Subject: the lengthwise members that hold the backs of the locker banks in a parcel vehicle's body.

Origin at mid-length, on the deck that the body stands on.
- End members, 40 mm square tube, have facing sides at x = ±2,163.
- Short cross tubes of the same size butt against the outer side at x = 320 and -280.
- Four banks stand with their backs over this member. Each has a thin steel foot 40 mm above the deck, with 5.5 mm holes on the member's centre line, 250 mm either side of the bank's middle. The middles are at x = 1,661, 782, -742 and -1,621.
- At the tail, a guide on the deck runs along the outer side. That side must be smooth.

Each full bank puts 620 N on the member; allow three times that on bumps. Below the deck, supports are at most 1,050 mm apart. The banks are fitted from outside, after the base is welded, with no access underneath. 100 a year.

The feet lie 40 mm above the deck and the adjoining tubes are 40 mm square, so this is 40 x 40 x 2 mm mild steel tube, sawn to 4,326 mm between the end members. Its plain side also serves the tail guide.

As a hard case I put a whole bank's share in the middle of the longest span, at three times its weight: 1,860 N x 1,050 / 4 = 488,000 N mm. Over the 3,300 mm³ left at a screw hole that is about 148 MPa, against 235.

Nobody can hold a nut below, so the top wall has eight 3.8 mm holes for 4.8 mm tapping screws, driven from above. They are drilled through that wall only. The feet's 5.5 mm holes leave 0.35 mm round each screw for scatter.

The eight holes follow the banks, which are not symmetrical about mid-length. The member therefore has a front end, and the welder must place it that way.

CAD program (CadQuery, mm):

```python
"""Keel. Two of these carry the backs of the banks.

Drawn along z, which points forward and is the brief's x; y points up. The origin is on the tube's axis, 20 mm above the deck.
"""

import cadquery as cq

HALF = 775  # half width of the locker module
MODULE_FRONT, MODULE_REAR = 388, -4018
GAP = 3  # beside the doors, and between body panels
SIDES = (-1, 1)  # rearward, forward


def box_tube(section, length):
    """Hollow section (width, height, wall) along z."""
    w, h, wall = section
    bore = cq.Workplane("XY").box(w - 2 * wall, h - 2 * wall, length).edges("|Z").fillet(0.5 * wall)
    return cq.Workplane("XY").box(w, h, length).edges("|Z").fillet(1.5 * wall).cut(bore)


TUBE, REAR_POST = (40, 40, 2), (80, 40, 2)
SIDE = TUBE[0]
MODULE_L, MODULE_X = MODULE_FRONT - MODULE_REAR, (MODULE_FRONT + MODULE_REAR) / 2
FIELD_X = (MODULE_FRONT - SIDE + MODULE_REAR + REAR_POST[0]) / 2
KEEL_Y = 100
DIVIDER = 55
PANEL_W = 700
DOOR_W = 368
STRIP_W = 76
DOOR_X = STRIP_W / 2 + GAP  # from the middle of a bank to its doors' free edges
BANK_HALF = DOOR_X + DOOR_W
BANKS_X = [FIELD_X + s * (PANEL_W / 2 + GAP + BANK_HALF + k * (2 * BANK_HALF + 2 * GAP + DIVIDER)) for s, k in ((1, 1), (1, 0), (-1, 0), (-1, 1))]
FOOT_SCREWS = [(s * 250, HALF - KEEL_Y) for s in SIDES]

screw_holes = (
    cq.Workplane("XZ", origin=(0, SIDE / 2, 0))
    .pushPoints([(0, x + dx - MODULE_X) for x in BANKS_X for dx, _ in FOOT_SCREWS])
    .circle(1.9)
    .extrude(5, both=True)
)

result = box_tube(TUBE, MODULE_L - 2 * SIDE).cut(screw_holes)
```
